The control electronics of a forestry head need a housing that keeps out water, oil and dust under constant shaking. It holds a circuit board of 120 × 170 × 1.6 mm with four M3 holes at ±54 and ±79 mm from its centre. The board needs at least 5 mm free below it. Its sockets stand 12.4 mm above it, up to the underside of a flat 3 mm lid. The housing lies on a steel plate with M6 threads at ±58 and ±97 mm from the same centre, and M6 × 40 screws hold lid and housing together. A foam cord of 2.5 mm seals the lid. The run is 60 a year.

Sixty a year don't pay for a casting die, so the case is milled from 6061-T6 plate. It measures 136 × 214 × 26 mm.

The height follows from the board: a ledge at 12 mm, 1.6 mm of board and 12.4 mm of socket. The pocket is 124 × 174 mm, which gives the board 2 mm all round. Below the ledge a smaller pocket goes down to a 5 mm floor and leaves 7 mm free. The ledge is 13 mm wide along the long sides, so the four M3 threads stand in solid metal and the board is held stiffly against shaking.

The cord lies in a groove 3 mm wide and 1.7 mm deep round the pocket. The lid squeezes it by 0.8 mm, or 32%. The four 6.6 mm holes are outside the groove, so water that follows the screws stays out.

CAD program (CadQuery, mm):

```python
"""Module case."""

import cadquery as cq


def rounded(length, width, height, r, z=0):
    """A block with rounded upright edges, standing at height z."""
    return (
        cq.Workplane("XY", origin=(0, 0, z))
        .rect(length, width)
        .extrude(height)
        .edges("|Z")
        .fillet(r)
    )


def drilled(d, depth, at):
    """A blind hole that ends in the drill's point; depth is that of the full diameter."""
    return (
        cq.Workplane("XZ")
        .polyline([(0, 0), (d / 2, 0), (d / 2, -depth), (0, -depth - 0.3 * d)])
        .close()
        .revolve(360, (0, 0), (0, 1))
        .translate(at)
    )


CASE = (136, 214, 26)
CASE_FLOOR = 5
CASE_SCREWS = [(x, y) for x in (-58, 58) for y in (-97, 97)]
BOARD = (120, 170)
BOARD_Z = 12
BOARD_SCREWS = [(x, y) for x in (-54, 54) for y in (-79, 79)]
POCKET = (BOARD[0] + 4, BOARD[1] + 4)
GASKET = (POCKET[0] + 6, POCKET[1] + 6, 9)
GASKET_GROOVE = (3, 1.7)

case = (
    rounded(*CASE, 8)
    .faces(">Z")
    .workplane(origin=(0, 0, CASE[2]))
    .pushPoints(CASE_SCREWS)
    .hole(6.6)
)
case = case.cut(rounded(*POCKET, CASE[2], 6, BOARD_Z))
case = case.cut(rounded(POCKET[0] - 26, POCKET[1] - 6, CASE[2], 6, CASE_FLOOR))

outer, inner = (
    rounded(
        GASKET[0] + grow,
        GASKET[1] + grow,
        GASKET_GROOVE[1],
        GASKET[2] + grow / 2,
        CASE[2] - GASKET_GROOVE[1],
    )
    for grow in (GASKET_GROOVE[0], -GASKET_GROOVE[0])
)
case = case.cut(outer.cut(inner))

for p in BOARD_SCREWS:
    case = case.cut(drilled(3, 9, (*p, BOARD_Z)))

result = case
```
